The depth camera of a teaching robot stands on a post ahead of the deck. Design what carries that post.

Datum: deck top, midway between the axles; x right, y forward, z up, mm. The deck ends at y 150. M3 threads under it are reached through holes at (±118, 121) and (±118, 135). The post's foot covers x ±60, y 168 to 183, and its M3 screws come from above at (±16, 174) and (±48, 174). They may reach no lower than z -5.

When the robot hits a wall, the camera is pushed back with 280 N, 61 above the deck. That must leave no lasting bend. The camera should be adjustable fore and aft by a millimetre or so.

Two fuse caps, 18 in diameter, at (85, 100) and (78, 128), must stay reachable from above. Stay within x ±135 and y 90 to 195. 200 a year, used indoors.

A flat U does this: two rails on the deck and a bar across the front, with a window 208 mm wide that leaves the fuses free. It is 4 mm thick, laser-cut.

The knock gives each half 280 x 59 / 2 = 8.3 N m, as twist in the 24 mm bar and as bending in the 25 mm rails. The weakest place is beside an 11 mm hole at each side of the bar, where two webs of 6.5 mm take the twist: 8.3 N m / 2 / 24 mm³ is about 170 MPa in shear. 5052 would yield near 110. 7075-T6 yields in shear near 290, so the plate springs back.

This alloy is too hard for press-in steel nuts. The post's four holes are therefore tapped M3 right through, which gives eight pitches of thread. The knock pulls each with 280 x 57 / 6 / 4 = 665 N.

The deck screws pass through slots along y, 7 and 14 mm long, so the plate can shift 2 mm either way. A 7 mm diagonal slot also lies in each front corner.

The part in FreeCAD (millimetres):

```python
"""Nose plate."""

import math

import FreeCAD as App
import Part
from FreeCAD import Vector

SIDES = (-1, 1)
CLEAR_M3 = 3.4
NOSE_PLATE_T, NOSE_PLATE_X, NOSE_PLATE_Y, NOSE_PLATE_CHAMFER, NOSE_PLATE_WINDOW = 4, 129, (110, 192), 31, (104, 168)
NOSE_PLATE_SCREW_X, NOSE_PLATE_SCREW_Y = 118, (121, 135)
POST_SCREW_XS = (16, 48)
POST_SCREW_Y = 174
POST_THREAD_D = 3


def both_sides(x, *ys):
    return [(side * x, y) for side in SIDES for y in ys]


POST_SCREWS = [place for x in POST_SCREW_XS for place in both_sides(x, POST_SCREW_Y)]


def outline(*corners):
    """A polygon through (x, y) corners; a third number rounds that corner."""
    points = [Vector(c[0], c[1], 0) for c in corners]
    arcs, ends = [], []
    for i, corner in enumerate(corners):
        point = points[i]
        if len(corner) < 3:
            arcs.append(None)
            ends.append((point, point))
            continue
        radius = corner[2]
        back = (points[i - 1] - point).normalize()
        ahead = (points[(i + 1) % len(points)] - point).normalize()
        half_angle = back.getAngle(ahead) / 2
        setback = radius / math.tan(half_angle)
        start, end = point + back * setback, point + ahead * setback
        middle = point + (back + ahead).normalize() * (radius / math.sin(half_angle) - radius)
        arcs.append(Part.Arc(start, middle, end).toShape())
        ends.append((start, end))
    edges = []
    for i, arc in enumerate(arcs):
        if arc:
            edges.append(arc)
        edges.append(Part.LineSegment(ends[i][1], ends[(i + 1) % len(ends)][0]).toShape())
    return Part.Face(Part.Wire(edges))


def symmetric(*half):
    """An outline from the corners of its right half."""
    return outline(*half, *((-c[0], *c[1:]) for c in reversed(half)))


def holes(diameter, places):
    return [Part.makeCylinder(diameter / 2, NOSE_PLATE_T, Vector(x, y, 0)) for x, y in places]


def slot(length, width, x, y, angle):
    r = width / 2
    c = length / 2 - r
    wire = Part.Wire([
        Part.LineSegment(Vector(-c, -r, 0), Vector(c, -r, 0)).toShape(),
        Part.Arc(Vector(c, -r, 0), Vector(c + r, 0, 0), Vector(c, r, 0)).toShape(),
        Part.LineSegment(Vector(c, r, 0), Vector(-c, r, 0)).toShape(),
        Part.Arc(Vector(-c, r, 0), Vector(-c - r, 0, 0), Vector(-c, -r, 0)).toShape(),
    ])
    solid = Part.Face(wire).extrude(Vector(0, 0, NOSE_PLATE_T))
    solid.Placement = App.Placement(Vector(x, y, 0), App.Rotation(Vector(0, 0, 1), angle))
    return solid


(rear, front), (window_x, window_y) = NOSE_PLATE_Y, NOSE_PLATE_WINDOW
plate = symmetric((window_x - 10, window_y, 2), (window_x, window_y - 10, 2), (window_x, rear, 3), (NOSE_PLATE_X, rear, 3),
                  (NOSE_PLATE_X, front - NOSE_PLATE_CHAMFER, 3), (NOSE_PLATE_X - NOSE_PLATE_CHAMFER, front, 3))
plate = plate.extrude(Vector(0, 0, NOSE_PLATE_T))

cuts = []
for side in SIDES:
    cuts.append(slot(27, 7, side * 106, 170, -45 * side))
    for y, length in zip(NOSE_PLATE_SCREW_Y, (7, 14)):
        cuts.append(slot(length, CLEAR_M3, side * NOSE_PLATE_SCREW_X, y, 90))
cuts += holes(11, both_sides(74, 180))
cuts += holes(POST_THREAD_D, POST_SCREWS)

result = plate.cut(cuts)
Part.show(result)
```
